Inside a reel's drag knob, a plate passes the spring's force to a stack of friction washers and keeps the knob's setting. Heights are from the top of the stack.
- Shaft 4.45 mm, from 3.6 mm up only 4 mm and threaded for the nut, with flats 3 mm apart on both; the plate slides on it without turning.
- Spring: 13.5 mm outside, 8.5 inside, 15 long free; 12.15 long at full drag, 290 N.
- The nut's spring shoulder, level with the knob's ceiling, is then at 13.35 mm. Its 7 mm sleeve, bored 4, must stop on the plate at 6.85 mm.
- A keeper in the knob, with an 18 mm hole, lies 4.3 mm below that shoulder. It must hold the plate in when the knob comes off, with the spring still just pressed.
- Two 0.8 mm click wires press inward from opposite sides, 8.6 mm from the axis. Steps of about 0.03 mm on the 0.7 mm thread.
- Forced knob: 1500 N on the stop. 50,000 a year.

The plate is a cup, a ratchet and a stop in one, which calls for moulding. Glass-filled nylon bears the load and slides on the shaft.

The spring sits in a 14.2 mm cup on a floor of 1.2 mm, the difference between 13.35 and 12.15. From the floor a hub of 7.8 mm rises to 6.85 mm, inside the spring, and stops the nut's sleeve. They touch on about 23 mm², so a forced knob presses with some 65 MPa.

Twenty-four flutes on the outside give 0.7 / 24 = 0.029 mm a click. The number is even, so both wires drop in together. The flutes' tips, 17.6 mm across, pass the keeper's hole.

A flange of 19.2 mm does not. Its underside at 11.8 mm meets the keeper while the spring is still pressed by 0.1 mm. A keyed hole, 4.6 × 3.1 mm, fits the shaft.

The part in FreeCAD (millimetres):

```python
"""Drag plate. Z points from the stack to the knob; the top of the stack, the brief's zero, lies at z = 41.4."""

from math import cos, degrees, radians, sin, tan
import FreeCAD as App
import Part
from FreeCAD import Vector

BAR_ANGLE = -43
PITCH = {2: 0.4, 2.5: 0.45, 3: 0.5, 4: 0.7}
WELL_Z = 36
WASHER_THICK = 0.8
FELT_THICK = 1
KEY_HOLE = (4.6, 3.1, 0.5)
STACK_Z = [WELL_Z + k * (FELT_THICK + WASHER_THICK) for k in range(4)]
DRAG_TURNS = 2.5
NUT_Z = (50, 56.5, 58.7)
PLATE_FLOOR, PLATE_FLANGE, PLATE_FLUTES, PLATE_R = STACK_Z[3] + 1.2, (19.2, 53.2, 54.4), 24, (8.15, 8.8)
Z_AXIS = Vector(0, 0, 1)


def polar(r, angle, z):
    return Vector(r * cos(radians(angle)), r * sin(radians(angle)), z)


def inward(a, b):
    """Unit normal of the flank from a to b, into the plate."""
    along = (b - a).normalize()
    return Vector(-along.y, along.x, 0)


flange_d, under, top = PLATE_FLANGE
flutes = [polar(PLATE_R[k % 2], BAR_ANGLE + 180 * k / PLATE_FLUTES, under) for k in range(2 * PLATE_FLUTES)]

# the flanks draw in by 0.5 degrees towards the stack, with a cone at the root of each flute
inset = (under - STACK_Z[3]) * tan(radians(0.5))
drop = Vector(0, 0, STACK_Z[3] - under)
faces = [Part.Face(Part.makePolygon(flutes + [flutes[0]]))]
outline = []
for k in range(0, 2 * PLATE_FLUTES, 2):
    before, root, after = flutes[k - 1], flutes[k], flutes[k + 1]
    n1, n2 = inward(before, root), inward(root, after)
    shrink = 1 + inset / root.dot(n1)
    low_before = Vector(before.x * shrink, before.y * shrink, STACK_Z[3])
    low_after = Vector(after.x * shrink, after.y * shrink, STACK_Z[3])
    start = root + n1 * inset + drop
    middle = root + (n1 + n2).normalize() * inset + drop
    end = root + n2 * inset + drop
    faces += [
        Part.Face(Part.makePolygon([before, root, start, low_before, before])),
        Part.LineSegment(root, end).toShape().revolve(root, Z_AXIS, degrees(n1.getAngle(n2))),
        Part.Face(Part.makePolygon([root, after, low_after, end, root])),
    ]
    outline += [
        Part.LineSegment(low_before, start).toShape(),
        Part.Arc(start, middle, end).toShape(),
        Part.LineSegment(end, low_after).toShape(),
    ]
faces.append(Part.Face(Part.Wire(outline)))
skin = Part.makeCompound(faces)
skin.sewShape()
body = Part.Solid(skin.Shells[0])

flange = Part.makeCylinder(flange_d / 2, top - under, Vector(0, 0, under))

stop_z = NUT_Z[0] - DRAG_TURNS * PITCH[4]  # the stop for the nut
well = Part.Face(Part.makePolygon([
    Vector(0, 0, top),
    Vector(14.2 / 2, 0, top),
    Vector(14.2 / 2 - (top - PLATE_FLOOR) * tan(radians(0.7)), 0, PLATE_FLOOR),
    Vector(7.8 / 2, 0, PLATE_FLOOR),
    Vector(7.8 / 2 - (stop_z - PLATE_FLOOR) * tan(radians(1)), 0, stop_z),
    Vector(0, 0, stop_z),
    Vector(0, 0, top),
])).revolve(Vector(0, 0, 0), Z_AXIS, 360)

key_x, key_y, key_r = KEY_HOLE
key_hole = Part.makeBox(key_x, key_y, top, Vector(-key_x / 2, -key_y / 2, 0))
key_hole = key_hole.makeFillet(key_r, [e for e in key_hole.Edges if e.BoundBox.ZLength > top / 2])

result = body.fuse(flange).cut(well).cut(key_hole)
Part.show(result)
```
